Each side of a bathroom cupboard needs an infill that closes it and keeps the frame from leaning forward or back. The surrounding frame opening is 350 mm wide and 376 mm high, measured about its centre, with a groove 9.5 mm wide and 6 mm deep in all four members; the infill is pressed into the grooves by hand during glue-up. Expect steam, splashes on the outer face and up to 150 N of fore-and-aft force per side, with 3,000 wanted a year.

Solid wood this wide would swell and shrink by several millimetres with bathroom humidity and break a glued joint. Moisture-resistant MDF stays nearly still, so it can be glued all round and brace the frame. Along its 361 mm width, 150 N makes only 150/(361 × 9) = 0.05 MPa of shear.

The board is 9 mm thick, which leaves 0.5 mm in the groove for sheet that varies by 0.2 mm. At 361 × 387 mm it enters each groove by 5.5 mm and stops 0.5 mm short of the bottom, so the frame's joints close before the panel touches.

It is routed from sheet as a plain rectangle. A 1 mm chamfer round the back leads it into the grooves; the front edge stays square against the visible lip. Its cut edges are hidden in the frame. The board is glued in bare; the whole frame is then sealed, primed and sprayed white, and that coat keeps splashes out of the MDF, which by itself withstands only damp air.

CAD program (CadQuery, mm):

```python
"""Side panel."""

import cadquery as cq

DEPTH = 438
POST = 44
POST_H = 830
HALF_Y = DEPTH / 2 - POST
RAIL_H = 45
FLOOR_Z = 409
UPPER_Z = POST_H - RAIL_H
PANEL_T = 9
END_PLAY = 0.5
LEAD_IN = 1
GROOVE = 6
PANEL_W, PANEL_H = 2 * (HALF_Y + GROOVE - END_PLAY), UPPER_Z - FLOOR_Z + 2 * (GROOVE - END_PLAY)

result = (
    cq.Workplane("XY")
    .box(PANEL_W, PANEL_H, PANEL_T, centered=(True, True, False))
    .faces(">Z")
    .edges()
    .chamfer(LEAD_IN)
)
```
